Find a way to hang a connector box under a moving carriage. The datum is the middle of the box's back, seen from the front.

The box is 150 wide, 130 high and 80 deep, and weighs 1.3 kg. Its mounting lugs are 4 mm thick, with four holes on 174 x 90 for M6 x 12 screws put in from the front. Cables plug in on both sides.

The carriage's steel deck is the only thing to hang from. Its underside is 255 mm above the datum, and it ends 50 mm to the left. Along that edge runs a rib 10 mm thick and 60 mm deep. The deck continues to the right.

The carriage speeds up and brakes at 1.4 m/s² all day, in dust. Thirty carriages a year.

The box overhangs the deck's left edge, so a plain rectangle up to the deck would run into the rib. I make a 200 x 130 field for the box and a narrower neck from it to the deck. The neck is 100 mm wide and runs from 20 mm left of the datum to 80 mm right, 20 mm clear of the rib. Its top edge is welded to the deck.

The screws reach 12 - 4 = 8 mm past the lugs, so an 8 mm plate gives them full thread without nuts behind. Four M6 holes sit on 174 x 90.

Strength is no issue. Box and field weigh about 3 kg, so braking gives 4 N at 255 mm, about 1 N m. With the box's overhang the neck sees under 2 MPa.

One flat laser-cut piece of S235 needs no bend, and is painted with the carriage.

The part in build123d (millimetres):

```python
"""Box plate, seen from the front: x to the right, y up. The box's back lies on z = 8, so the datum is at (0, 0, 8)."""

from build123d import *

def row(pitch, count, middle=0):
    return [middle + (k - (count - 1) / 2) * pitch for k in range(count)]


def grid(dx, dy, x=0, y=0):
    return [(u, v) for u in row(dx, 2, x) for v in row(dy, 2, y)]


RAIL_30 = dict(w=28, h=26, waist=20.5, pitch=80, screw=8, head=14, sink=12, top=45, gap=6, block_w=60, block_l=97.4, steel_l=70, holes=40, deep=10)
RAIL_25 = dict(w=23, h=22, waist=16.6, pitch=60, screw=6, head=11, sink=9, top=40, gap=5.5, block_w=48, block_l=84, steel_l=58, holes=35, deep=8)
BOX_W = 150
BOX_H = 130
BOX_HOLES = grid(BOX_W + 24, 90)
POST = 200
FLANGE_Z = 2000
FLANGE_T = 15
RUNWAY_LOW = FLANGE_Z + FLANGE_T
RUNWAY_TOP = RUNWAY_LOW + 2 * POST
GROUND = 0.5  # ground off the bearing faces that carry the carriage; here it only enters the deck's height
SEAT_T = 20 - GROUND
TRUCK_T = 20
TRUCK_Z = RUNWAY_TOP + SEAT_T + RAIL_30["top"]
FOOT_T = 20 - GROUND
GIRDER_Z = TRUCK_Z + TRUCK_T + FOOT_T
Y_SEAT_T = 10 - GROUND
PLATE_T = 15
DECK_TOP = GIRDER_Z - Y_SEAT_T - RAIL_25["top"] + GROUND
DECK_Z = DECK_TOP - PLATE_T
IO_PLATE_W, IO_PLATE_T, IO_PLATE_NECK, IO_BOX = 200, 8, 100, (-280, 58, 2200)
HANGING = (Align.CENTER, Align.CENTER, Align.MAX)


def holes(places, d, depth=None):
    """Through holes, or flat-bottomed ones of that depth."""
    with Locations(*places):
        if depth:
            Cylinder(d / 2, depth, align=HANGING, mode=Mode.SUBTRACT)
        else:
            Hole(d / 2)


with BuildPart() as plate:
    with BuildSketch():
        RectangleRounded(IO_PLATE_W, BOX_H, 5)
        with Locations((IO_PLATE_W / 2 - IO_PLATE_NECK / 2 - 20, 0)):
            Rectangle(IO_PLATE_NECK, DECK_Z - IO_BOX[2], align=(Align.CENTER, Align.MIN))
    extrude(amount=IO_PLATE_T)
    holes(BOX_HOLES, 6)

result = plate.part
```
